- Tread for the driven wheels of a 140 kg robot that runs on hospital vinyl and turns on the spot.
- Datum: the wheel's axis and the middle of its rim.
- Rim: aluminium, 113 mm across and 40 mm wide. It may be grooved up to 1.5 mm deep.
- The axle runs 62.5 mm above the floor.
- Each wheel carries 380 N, and 520 N on door thresholds.
- Drive torque up to 15 N m; sideways force up to 300 N.
- Floors are wet with cleaning agents and disinfectant.
- It must not creep on the rim or come off.
- 800 a year.

Axle height and rim leave 6 mm for the tread. That is thin, so the material has to be tough more than soft. TPU resists abrasion and can be injected straight onto the primed rim, which avoids a separate tyre that could creep. It has to be a polyether grade, since polyester TPU breaks down on wet floors and in alkaline cleaning agents.

Drive torque puts only 265 N on some 14,000 mm² of bond, or 0.02 MPa. Sideways force is the harsher duty, since it works at the edges of the bond. Two ribs on the inside, 4 mm wide, 1 mm deep and 26 mm apart, fill grooves in the rim and hold the tread sideways even where the bond has let go.

The tread is crowned: 125 mm across in the middle, with the arc falling 1.5 mm in radius to each edge, and corners rounded to 3 mm. It bears mostly on its middle, so it scrubs less when the robot turns on the spot. The crown also lets the tool part at the largest diameter, so that both halves draw off freely.

The part in CadQuery (millimetres):

```python
"""Tyre."""

import cadquery as cq

SIDES = (1, -1)  # either way along the axis from the middle
WHEEL_D = 125
WHEEL_W = 40
HUB_D = 113
RIM_GROOVE, RIM_GROOVE_DEPTH, RIM_GROOVE_PITCH = 4, 1, 26


def sleeve(outside, bore, length, start=0):
    return cq.Workplane("XY", origin=(0, 0, start)).circle(outside / 2).circle(bore / 2).extrude(length)


def tyre_keys():
    """Two grooves in the rim, which the tyre fills."""
    return [sleeve(HUB_D, HUB_D - 2 * RIM_GROOVE_DEPTH, RIM_GROOVE, (side * RIM_GROOVE_PITCH - RIM_GROOVE) / 2) for side in SIDES]


half, edge = WHEEL_W / 2, WHEEL_D / 2 - 1.5
section = (
    cq.Sketch()
    .segment((edge, half), (HUB_D / 2, half))
    .segment((HUB_D / 2, half), (HUB_D / 2, -half))
    .segment((HUB_D / 2, -half), (edge, -half))
    .arc((edge, -half), (WHEEL_D / 2, 0), (edge, half))
    .assemble()
    .vertices(">X")
    .fillet(3)
    .reset()
)
tyre = cq.Workplane("XZ").placeSketch(section).revolve(360, (0, 0, 0), (0, 1, 0))
for key in tyre_keys():
    tyre = tyre.union(key)

result = tyre
```
